- Tells two inductive sensors where a lift's nut stands, over a 60 mm stroke.
- Datum: the lead screw's axis (20 mm diameter); z = 0 at the tops of two 8 mm sleeves on the nut, at (0, ±22.5), with M5 screws through them.
- Sensor faces: at x = 41, centred on y = 38, range 5 mm. With the nut at the bottom, their centres are at z = 5 and z = 79. Each must switch about 3 mm before its end of the stroke.
- The nut can turn slightly in its play, which takes up to 1.1 mm of the sensing gap.
- Guide bushes, 32 mm in diameter, stand at (0, ±68).
- If the carriage below sticks, this part pulls it down by its top face, with up to 500 N.
- 200 a year, indoors.

Inductive sensors see steel at their full range, so the flag is 2 mm DC01, laser-cut, bent once and zinc-plated.

The flat part lies on both sleeves, with 5.5 mm holes for the M5 screws and a 24 mm hole that clears the lead screw by 2 mm. It spreads well past the sleeves, so it can bear on the carriage and draw it down. Its edge stops at y = 48, 4 mm short of the guide bush.

The upright blade is 20 mm wide, centred on y = 38, with its face at x = 38.5. That leaves 2.5 mm to the sensors, and 1.4 when the nut has turned through its play: no contact, and well within range. The blade is 22 mm high. At the top of the stroke its edge is at 22 + 60 = 82, which is 3 mm past the upper sensor's centre.

The part in build123d (millimetres):

```python
"""Flag."""

import math
from build123d import *

SCREW_X = 75
NUT_PCD = 45
FLAG_Y = 38
FLAG_W = 20
FLAG_H = 22
LIMIT_X = 125
SHEET_T = 2
CLEAR = {3: 3.4, 4: 4.5, 5: 5.5, 6: 6.6, 8: 9, 12: 13.5}
DOWN = (Align.CENTER, Align.CENTER, Align.MAX)


def on(face, points):
    """Places on a face, which is a plane, a place or a height."""
    base = Pos(0, 0, face) if isinstance(face, (int, float)) else Location(face)
    return [base * Pos(*p) for p in points]


def ring(pcd, count, start=45, centre=(0, 0)):
    turns = [math.radians(start + 360 * k / count) for k in range(count)]
    return [(centre[0] + pcd / 2 * math.cos(a), centre[1] + pcd / 2 * math.sin(a)) for a in turns]


def drill(places, d, depth):
    with Locations(*places):
        Cylinder(d / 2, depth, align=DOWN, mode=Mode.SUBTRACT)


def run(points, radii):
    """Straights through the points, with an arc at each corner between them."""
    points = [Vector(p) for p in points]
    edges, last = [], points[0]
    for a, b, c, r in zip(points, points[1:], points[2:], radii):
        u, v = (a - b).normalized(), (c - b).normalized()
        half = math.radians(u.get_angle(v)) / 2
        start, end = b + u * (r / math.tan(half)), b + v * (r / math.tan(half))
        edges.append(Edge.make_line(last, start))
        if r:
            edges.append(Edge.make_three_point_arc(start, b + (u + v).normalized() * (r / math.sin(half) - r), end))
        last = end
    return edges + [Edge.make_line(last, points[-1])]


def outline(*corners):
    """A face from its corners (x, y, radius)."""
    if sum(a[0] * b[1] - a[1] * b[0] for a, b in zip(corners, corners[1:] + corners[:1])) < 0:
        corners = corners[::-1]
    points = [c[:2] for c in corners]
    start = (Vector(points[-1]) + Vector(points[0])) / 2
    return Face(Wire(run([start, *points, start], [c[2] for c in corners]))).clean()


def shifted(points, radii, by):
    """The same run, moved to its left."""
    points = [Vector(p) for p in points]
    lefts = [Vector(0, 0, 1).cross(b - a).normalized() for a, b in zip(points, points[1:])]
    pairs = list(zip([lefts[0], *lefts], [*lefts, lefts[-1]]))
    return [p + (a + b) * (by / (1 + a.dot(b))) for p, (a, b) in zip(points, pairs)], [r - math.copysign(1, a.cross(b).Z) * by for r, (a, b) in zip(radii, pairs[1:])]


def strip(points, radii, near, far):
    """The face between two distances to the left of a run."""
    a, b = shifted(points, radii, near), shifted(points, radii, far)
    return Face(Wire([*run(*a), Edge.make_line(a[0][-1], b[0][-1]), *run(*b), Edge.make_line(a[0][0], b[0][0])]))


def folded(plane, points, t, width, r=None):
    """Sheet that lies to the left of the points, bent at an inner radius r, centred on the plane."""
    middle, _ = shifted(points, [], t / 2)
    section = strip(middle, [(r or t) + t / 2] * (len(points) - 2), -t / 2, t / 2)
    extrude(plane.offset(-width / 2) * section, width, dir=plane.z_dir)


def prism(plane, face, height, mode=Mode.ADD):
    extrude(plane * face, height, dir=plane.z_dir, mode=mode)


def level(z):
    return Plane.XY.offset(z)


face, edge = LIMIT_X - 11.5 - SCREW_X, FLAG_Y + FLAG_W / 2  # 2.5 from the sensors
with BuildPart() as flag:
    prism(level(0), outline((-18, -32, 6), (18, -32, 6), (30, FLAG_Y - FLAG_W, 6), (30, edge, 0), (-18, edge, 6)), SHEET_T)
    folded(Plane.XZ.offset(-FLAG_Y), [(25, 0), (face, 0), (face, FLAG_H)], SHEET_T, FLAG_W)
    drill(on(SHEET_T, [(0, 0)]), 24, SHEET_T)  # round the lead screw
    drill(on(SHEET_T, ring(NUT_PCD, 2, 90)), CLEAR[5], SHEET_T)

result = flag.part
```
